- Holds the foot of one of three rods that carry a furnace inside a vacuum chamber. The rod must come out for service.
- Datum: the bottom of a 9.1 mm seat, 2 mm deep, in a steel flange. This part stands there, and so does the rod's foot.
- Rod: molybdenum, 5 mm, with a groove 4 mm in diameter and 2.1 mm wide, centred 9 mm above the datum.
- Two M2 screws, reached from one side, secure the rod.
- Load: 10 N acts sideways, 185 mm beyond the mouth of the sockets. Shared by three, that is 617 N·mm each.
- The joint to the flange must not spoil the rod's alignment.
- Room: the nearest port in the flange begins about 7 mm from the rod's axis.
- 1e-10 mbar, so no trapped gas. In a 250 °C bake the rod grows by only about 0.006 mm across.
- Yearly need: 600.

The socket must hold a rod upright, keep hold of it through a bake and trap no gas. It is turned from 316L, to match the flange it is welded to.

Welding would distort a finished bore, so the 5.03 mm bore is reamed afterwards. The lowest 5 mm are relieved to 5.2 mm. The reamer runs out there and does not cut the flange on which the rod stands. That leaves about 14 mm of guided length, and 617 N·mm across it is a couple of about 44 N.

The outside is 9 mm, which leaves a 2 mm wall: one diameter of thread for each M2 screw. The lower screw, 9 mm up, enters the rod's groove and holds by shape when the bake loosens the fit. The upper one, at 15.5 mm, presses on the plain rod.

A 1 mm vent opens into the relief 4 mm up, clear of the seat. The mouth is countersunk to 5.6 mm to lead the rod in.

The part in CadQuery (millimetres):

```python
"""Rod socket."""

import cadquery as cq

ROD_HOLE = 5.03
SOCKET_SINK = 5.6
SOCKET_D = 9
SOCKET_L = 19
SOCKET_SCREWS_AT, VENT_AT, VENT_D = (9, 15.5), 4, 1
SOCKET_RELIEF_D, SOCKET_RELIEF_L = 5.2, 5  # the reamer runs out here, short of the flange that the rod stands on
SCREW_D = 2

socket = (
    cq.Workplane("XY")
    .circle(SOCKET_D / 2)
    .extrude(SOCKET_L)
    .faces(">Z")
    .workplane()
    .cskHole(ROD_HOLE, SOCKET_SINK, 90)
    .faces("<Z")
    .workplane()
    .hole(SOCKET_RELIEF_D, SOCKET_RELIEF_L)
)

screws = (
    cq.Workplane("YZ")
    .pushPoints([(0, z) for z in SOCKET_SCREWS_AT])
    .circle(SCREW_D / 2)
    .extrude(SOCKET_D)
)
vent = cq.Workplane("YZ").center(0, VENT_AT).circle(VENT_D / 2).extrude(-SOCKET_D)

result = socket.cut(screws).cut(vent)
```
